When a robot finger opens, its ball screw presses against a needle thrust bearing, an AXK 0414 cage of 4 × 14 mm. The cage has a washer on the side of the fixed wall. On the side of the screw it still needs a track that turns with the screw. The screw has a 4 mm journal there, and behind it a shoulder that bears out to a diameter of only 7.4 mm.

The ball nut comes within 1.9 mm of the cage at the end of its travel. A bore of 14.5 mm surrounds everything. The force is small in normal use but can reach 1.5 kN if the finger jams. The place is greased. Eighty are needed a year.

The needles roll on this part directly, so it has to be as hard as a bearing race. I use 100Cr6, turned, hardened and ground on its faces.

At 14 mm across it covers the whole cage and clears the surrounding bore by 0.25 mm all round. The shoulder supports it only out to 7.4 mm, and the needles press further out. A thin bearing washer would dish there, so the ring has to carry the overhang by its own thickness.

The nut sets the limit on that. A thickness of 1.5 mm uses most of the gap, and leaves 0.4 mm between ring and nut at the end of travel. This is enough for a side that carries the full force only in a jam. The bore has 0.03 mm of play on the journal: close enough to run true, and loose enough to slide on by hand.

The part in OpenSCAD (millimetres):

```openscad
// Inner collar.

$fn = 96;

THRUST_D = 14;
INNER_COLLAR_T = 1.5;
PIN_D = 4;
CLOSE_RUN = 0.03;
eps = 0.01;

thickness = INNER_COLLAR_T;

difference() {
    cylinder(d = THRUST_D, h = thickness);
    translate([0, 0, -eps])
        cylinder(d = PIN_D + CLOSE_RUN, h = thickness + 2 * eps);
}
```
